A quadcopter carries its satellite receiver and compass in a small round housing on top of a mast. This is the housing's lower shell. Volume: 5,000 a year.

Datum: underside centre.
- It is stuck by a foam pad, 30 mm in diameter, to the mast.
- Circuit board: 44 mm in diameter, cut off straight at y = −17.5 to make room for the cable, 1.2 mm thick, top face at z = 6.5, with parts up to 3.5 mm high underneath.
- The upper shell meets it at z = 6.5: 54 mm outside, 50.8 mm inside. The two must centre on each other.
- Three tapping screws, 2.2 × 6.5 mm, heads 4.2 mm, pass up through shell and board at 18.5 mm radius, at 90°, 210° and 330°. They need 4.4 mm in the upper shell.
- A 4.4 mm cable leaves toward −y, centred on the seam; the upper shell's half of its outlet is 8.4 mm wide and ends at y = −28. Pulls must not reach its solder joints.
- The shell itself must not disturb the compass.

The shell must be non-magnetic, light and cheap, so it is moulded in ABS. Everything opens up or down, and a plain two-part tool makes it.

It is a bowl with a flat base 38 mm across for the pad and a 1.5 mm floor. Three bosses rise to z = 5.3 under the board, which leaves 3.8 mm for its parts. The screw wells go up inside the bosses to z = 4.4. With 0.9 mm of plastic and the 1.2 mm board above the head, 4.4 mm of screw reaches the upper shell, two diameters of grip.

A lip 0.9 mm high stands inside the upper shell with 0.2 mm play a side and centres it. It is interrupted at the cable.

The lower half of an 8.4 mm outlet runs out to y = −28. Its channel fits the cable, but narrows to 4 mm over the last 1.2 mm, where the two shells squeeze the sheath. That alone does not keep pulls from the solder joints: a soft sheath of about 10 MPa, squeezed by 9% over 15 mm², is pressed with some 14 N and, at a friction of 0.4, slips at about 5 N. So the cable's designer is asked for a brass ferrule, 3 mm long, crimped on the sheath to 6 mm outside and 3.6 mm inside, which cannot pass the 4.4 mm channel. By the same sum, a squeeze of 18% over 34 mm² presses the sheath with some 62 N, and it slips in the ferrule at about 25 N, twice the weight of the whole 1.2 kg craft. The sheath must reach in to y = −20.5 for it, and the cores need 1 mm of slack behind it. None of this, ferrule, sheath or slack, is in the cable's model yet. The cable must get it before the housing is made: until then, pulls above about 5 N reach the solder joints.

A half-round well, 6.4 mm across, gives the ferrule a flat seat at y = −23.8. The bare wall slopes there: it would stop the ferrule on its lower edge, 1.1 mm further in, and leave the cores less room before the board. Under the well, 1.2 mm of plastic remains.

The model, in build123d:

```python
"""Puck bottom."""

from functools import cache
from build123d import *

TAP_CLEAR = 2.4
TAP_WELL = 4.7
TAP_FLOOR = 0.9
PUCK_D = 54
PUCK_H = 15
PUCK_SPLIT = 6.5
PUCK_WALL = 1.5
PUCK_FLAT_D = 38
LIP_D, LIP_H, LIP_PLAY = (48.6, 50.8), 1.2, 0.2
GPS_T = 1.2
GPS_SCREW_R = 18.5
GPS_SEAT_Z = PUCK_SPLIT - GPS_T - TAP_FLOOR
GPS_CABLE_D = 4.4
SPOUT_D = 8.4
SPOUT_Y = 28
CABLE_GRIP_D, CABLE_GRIP_L = 4, 1.2  # the rib at the outlet's mouth that squeezes the cable
FERRULE_WELL_D, FERRULE_SEAT_Y = 6.4, 23.8  # for the 6 mm ferrule on the cable, which takes the pulls
UP = (Align.CENTER, Align.CENTER, Align.MIN)


def turned(points):
    """A solid of revolution about z from its half section (r, z)."""
    with BuildPart() as body:
        with BuildSketch(Plane.XZ):
            Polygon(*points, align=None)
        revolve(axis=Axis.Z)
    return body.part


def bowl(r, floor):
    flat = PUCK_FLAT_D / 2 - floor / 3
    with BuildPart() as body:
        with BuildSketch(Plane.XZ):
            with BuildLine():
                Polyline((flat, floor), (0, floor), (0, PUCK_SPLIT), (r, PUCK_SPLIT))
                Bezier((r, PUCK_SPLIT), (r - 0.25, (floor + PUCK_SPLIT) / 2), ((r + flat) / 2, floor + 0.5), (flat, floor))
            make_face()
        revolve(axis=Axis.Z)
    return body.part


def spout(d, y0, y1, side):
    """Half of the round cable outlet, above (1) or below (-1) the seam."""
    with BuildPart() as body:
        with BuildSketch(Plane.XZ.offset(y0)), Locations((0, PUCK_SPLIT)):
            Circle(d / 2)
            Rectangle(d, d, align=(Align.CENTER, Align.MIN if side > 0 else Align.MAX), mode=Mode.INTERSECT)
        extrude(amount=y1 - y0)
    return body.part


def cable_way(side):
    with BuildPart() as way:
        add(spout(GPS_CABLE_D, PUCK_FLAT_D / 2, SPOUT_Y - CABLE_GRIP_L, side))
        add(spout(CABLE_GRIP_D, PUCK_FLAT_D / 2, SPOUT_Y, side))
    return way.part


@cache
def puck_bottom_outside():
    with BuildPart() as body:
        add(bowl(PUCK_D / 2, 0))
        add(spout(SPOUT_D, PUCK_FLAT_D / 2, SPOUT_Y, -1))
        with PolarLocations(GPS_SCREW_R, 3, 90):
            Cone(TAP_WELL / 2 + 0.1, TAP_WELL / 2, GPS_SEAT_Z, align=UP, mode=Mode.SUBTRACT)
    return body.part


inner, outer = LIP_D[0] / 2, LIP_D[1] / 2 - LIP_PLAY
with BuildPart() as shell:
    add(puck_bottom_outside())
    with BuildPart(mode=Mode.SUBTRACT):
        add(bowl(inner, PUCK_WALL))
        with PolarLocations(GPS_SCREW_R, 3, 90):  # bosses under the board
            Cone(3.8, 3.6, PUCK_SPLIT - GPS_T, align=UP, mode=Mode.SUBTRACT)
    with BuildPart():  # the lip that centres the upper shell
        add(turned([(inner, PUCK_SPLIT), (outer, PUCK_SPLIT), (outer - 0.3, PUCK_SPLIT + LIP_H - 0.3), (inner + 0.03, PUCK_SPLIT + LIP_H - 0.3)]))
        Box(GPS_CABLE_D + 1, PUCK_D, PUCK_H, align=(Align.CENTER, Align.MAX, Align.MIN), mode=Mode.SUBTRACT)
    with PolarLocations(GPS_SCREW_R, 3, 90):
        Cylinder(TAP_CLEAR / 2, PUCK_SPLIT, align=UP, mode=Mode.SUBTRACT)
    add(cable_way(-1), mode=Mode.SUBTRACT)
    add(spout(FERRULE_WELL_D, PUCK_FLAT_D / 2, FERRULE_SEAT_Y, -1), mode=Mode.SUBTRACT)

result = shell.part
```
